A box beam lies across two columns and carries a robot arm on its front. This part is the beam's upright long side, the same at front and back.

- Floor and roof plates of the beam are 323 mm apart, face to face.
- The beam's end plates have their outer faces 745 mm either side of the middle and stand between the two long sides.
- The columns' centrelines are 740 mm either side of the middle.
- On the front side, two upright cheeks meet the wall 295 mm either side of the middle. When the arm brakes at full stretch, each brings about 11 kN down, and 18 kN of pull near the top with an equal push near the bottom.
- The beam stands indoors, among welding spatter.
- Volume: 400 a year.

Between the cheeks the wall works as a beam with a constant moment: 11 kN x 445 mm from cheek to column centre, or 4.9 kN m. The cheeks' pull and push arrive close to roof and floor, which take them in their own planes, so the wall needs no ribs.

It is a plain rectangle of 12 mm S355, 1,490 x 323 mm, laser cut. The length covers the end plates, so each corner is welded from outside. A round window of 200 mm sits in the middle. That is the weakest section, with 61 mm of plate above and below. Its modulus is 159,000 mm³, which gives 31 MPa for the wall alone, before roof and floor help.

Front and back are the same piece, so there is one drawing and no wrong side.

The part in FreeCAD (millimetres):

```python
"""Head wall: the beam's long side, drawn lying flat. x runs along the beam from its middle, y up from the floor plate, z through the thickness."""

import FreeCAD as App
import Part
from FreeCAD import Vector

AXIS_HEIGHT = 3450  # of the robot arm's first axis above the shop floor

PLATE = 12
THICK = 20
MOUNT_HIGH = 255
HEAD_FLOOR = AXIS_HEIGHT - MOUNT_HIGH
HEAD_TOP = AXIS_HEIGHT + 100
HEAD_HALF = 745
HEAD_Z = HEAD_FLOOR + THICK
HEAD_HIGH = HEAD_TOP - PLATE - HEAD_Z


def make_head_wall():
    wall = Part.makeBox(2 * HEAD_HALF, HEAD_HIGH, PLATE, Vector(-HEAD_HALF, 0, 0))
    window = Part.makeCylinder(200 / 2, PLATE, Vector(0, HEAD_HIGH / 2, 0))
    return wall.cut(window)


result = make_head_wall()
Part.show(result)
```
